This door covers the right of an engine bay and swings up through 100 degrees. Positions are from the hinge axis, outward and down, and lengthwise from the front hinge.

- Two hinges stand 210 mm apart. Their leaves lie on the door 7 mm below the axis, each with two M6 screws 20 mm outward and 40 mm apart.
- The shut door bears on a sill edge 362 mm out and 480 mm down.
- Two rubber latches pull 419 mm down, 35 mm ahead and 635 mm behind.
- A battery clamp behind the door reaches 318 mm out at 305 mm down.
- The hood ahead has walls that lean 8.5 degrees and a shoulder of 113 mm radius; the lines should run through.
- A bow handle has two M6 threads 130 mm apart.
- Cooling air needs 1,000 cm2.
- A mesh with 6 mm square holes at 9.5 mm pitch lies behind each opening for air.
- 60 a year.

Top and side are one sheet of 1.9 mm DC01, laser-cut flat and rolled once over the shoulder, so no seam lies where rain runs. The inside radius is 113 mm and the side leans 8.5 degrees, in line with the hood. At the battery clamp's height that leaves about 18 mm of space.

The lower edge passes 17 mm below the sill's top, so the latches pull the sheet against a firm edge. Behind the hinges the top edge slopes down toward the rear.

Two openings of 258 x 268 mm give about 1,360 cm2 for air, before any mesh. The present mesh, with 6 mm holes at 9.5 mm pitch, is only 40% open and leaves about 540 cm2, so the door misses its need by some 460 cm2 until that mesh is changed. Larger openings can't make that up: they would need about 2,510 cm2, nearly nine tenths of the flat side, and leave no borders for the latches. So the mesh's designer is asked for woven 0.9 mm wire instead, still with 6 mm square gaps, which keeps out the same chips. At 6.9 mm pitch it is 76% open (36 / 47.6) and would leave about 1,030 cm2, which meets the need. Its flat rim, 20 mm wide, lies outside the opening and takes the fixings. Between the two openings stays a strip 78 mm wide, which carries the handle near the middle of the door's length. The latches' holes lie outside the openings, in the front and rear borders. All screw holes are 6.6 mm, to allow for lining up.

The model, in CadQuery:

```python
"""Right door, drawn in its place on the machine: x = 0 is the machine's middle, z = 0 the ground, and -y is forward.

The hinge axis lies at x = -122.5, z = 1218.9, and the front hinge at y = 940; outward is -x.
"""

import math
import cadquery as cq

T2 = 1.9
T5 = 4.76
T6 = 6.35
SIDES = (1, -1)  # left, right
CLEAR = {3: 3.4, 4: 4.5, 5: 5.5, 6: 6.6, 8: 9, 10: 11, 12: 13.5, 16: 17.5, 20: 22}
SHELF_Z = 705 + T6
LATCH_X, LATCH_Y = 508, (905, 1575)
SHOULDER_X, SHOULDER_R, LEAN = 414, 113, 8.5
HANDLE_Z, HANDLE_SPAN, HANDLE_Y = 940, 130, 1244
DOOR_TOP = 1210
DOOR_X = 124
DOOR_SIDE = [(868, 722), (1595, 722), (1595, 1085), (1430, 1090), (1200, 1226), (868, 1226)]
DOOR_VENTS_Y, DOOR_VENT, DOOR_VENT_Z, DOOR_HINGES_Y = (1075, 1411), (258, 268), 928, (940, 1150)
LATCH_PIVOT, LATCH_REACH = 10, 82

SIN, COS, TAN = (f(math.radians(LEAN)) for f in (math.sin, math.cos, math.tan))

# On the flank, x runs along the machine's y and y runs up the slope from the shoulder.
DOOR_FLANK = cq.Plane(origin=(SHOULDER_X, 0, DOOR_TOP), xDir=(0, 1, 0), normal=(COS, 0, SIN))
DOOR_HINGE = (DOOR_X - 1.5, DOOR_TOP + T2 + 7)


def flank_x(drop):
    return SHOULDER_X + drop * TAN


def make_left_door():
    low = DOOR_TOP - 600
    room = (
        cq.Workplane("XZ")
        .polyline([(DOOR_X, low), (flank_x(600), low), (SHOULDER_X, DOOR_TOP), (DOOR_X, DOOR_TOP)])
        .close()
        .extrude(-2000)
        .edges("|Y").edges(">Z").edges(">X")
        .fillet(SHOULDER_R)
        .intersect(cq.Workplane("YZ").polyline(DOOR_SIDE).close().extrude(600))
    )

    # A bent sheet on the top, the shoulder and the flank
    skin = room.faces().filter(lambda f: abs(f.normalAt().y) < 1e-5 and f.normalAt().z > 0.01).vals()
    door = cq.Workplane("XY").newObject([face.thicken(T2) for face in skin]).combine()

    vent_v = (DOOR_VENT_Z - DOOR_TOP) / COS
    for y, r in zip(DOOR_VENTS_Y, (30, 65)):
        vent = (
            cq.Sketch()
            .rect(*DOOR_VENT)
            .vertices(">X and >Y").fillet(r)
            .reset()
            .vertices("<X or <Y").fillet(30)
            .reset()
        )
        door = door.cut(
            cq.Workplane(DOOR_FLANK).pushPoints([(y, vent_v)]).placeSketch(vent).extrude(T5, both=True)
        )

    hinge_screws = [(DOOR_HINGE[0] + 20, y + s * 20) for y in DOOR_HINGES_Y for s in SIDES]
    door = door.cut(
        cq.Workplane("XY", origin=(0, 0, DOOR_TOP))
        .pushPoints(hinge_screws)
        .circle(CLEAR[6] / 2)
        .extrude(T5, both=True)
    )

    # The handle's two screws, and one for each latch's keeper
    handle_v = (HANDLE_Z - DOOR_TOP) / COS - T2 * TAN
    keeper_v = (SHELF_Z + LATCH_PIVOT - DOOR_TOP) * COS - (LATCH_X - SHOULDER_X) * SIN + LATCH_REACH
    fittings = [(HANDLE_Y, handle_v), (HANDLE_Y, handle_v + HANDLE_SPAN), *[(y, keeper_v) for y in LATCH_Y]]
    return door.cut(
        cq.Workplane(DOOR_FLANK).pushPoints(fittings).circle(CLEAR[6] / 2).extrude(T5, both=True)
    )


def make_right_door():
    return make_left_door().mirror("YZ")


result = make_right_door()
```
